The pulley of an exoskeleton's knee turns on a fixed stub axle. A ring is wanted between the arm that carries the axle and the first bearing. From the arm's face, in mm:
- Axle: 16.98 across, with a cove of radius 2 where it meets the arm.
- Bearing: 17 × 26 × 5, its near face at 2.6. The inner ring's face ends at a diameter of about 20, and the outer ring's begins at 22.9. Between them lies a seal, 0.5 behind the face, which turns with the outer ring.
- The pulley's lip, 24 bore, turns round the ring from 1.6 to 2.6.
- The ring stands still with the axle and sets the bearing's place endwise. It carries none of the rope's pull.
- Twenty a year.

The bearing can't sit on the arm itself, because the axle's cove is in the way and the turning parts need room. A plain turned ring, 2.6 mm long, solves both. It carries little, so 6061-T6 is enough.

Its bore is 17.1, an easy slide on the axle. At the arm's end a 2 mm chamfer opens the bore to 21.1, just past the cove, which ends at 21.0.

That fixes the outside from below: the ring must be wider than 21.1 to stand on the arm at all. From above, it must stay under 22.9, or it would rub on the bearing's outer ring. It does reach over the seal, which turns too, but clears it by the 0.5 mm that the seal is set back. At 22.4 it has a land of 0.65 mm on the arm, about 0.25 mm of room to the outer ring, and 0.8 mm to the pulley's lip.

The part in CadQuery (millimetres):

```python
"""Outer spacer. Z = 0 is its face on the bearing; its chamfered end, at Z = 2.6, stands on the arm."""

import cadquery as cq

CHEEK_IN = 6.7
YOKE_COVE = 2  # at the axle's root, and wherever a wall crosses the arm
PULLEY_TOP = 5.1
BEARING_BORE = 17
LIP_T = 1
BEARING_STOP = PULLEY_TOP - LIP_T
SPACER_PLAY = 0.1
SPACER_DS = (19, 22.4)  # outside diameters: the first is another spacer's; this one, the second, bridges the cove at the axle's root


def ring(outside, inside, length):
    return cq.Workplane("XY").circle(outside / 2).circle(inside / 2).extrude(length)


blank = ring(SPACER_DS[1], BEARING_BORE + SPACER_PLAY, CHEEK_IN - BEARING_STOP)
spacer = blank.faces(">Z").edges(cq.selectors.RadiusNthSelector(0)).chamfer(YOKE_COVE)

result = spacer
```
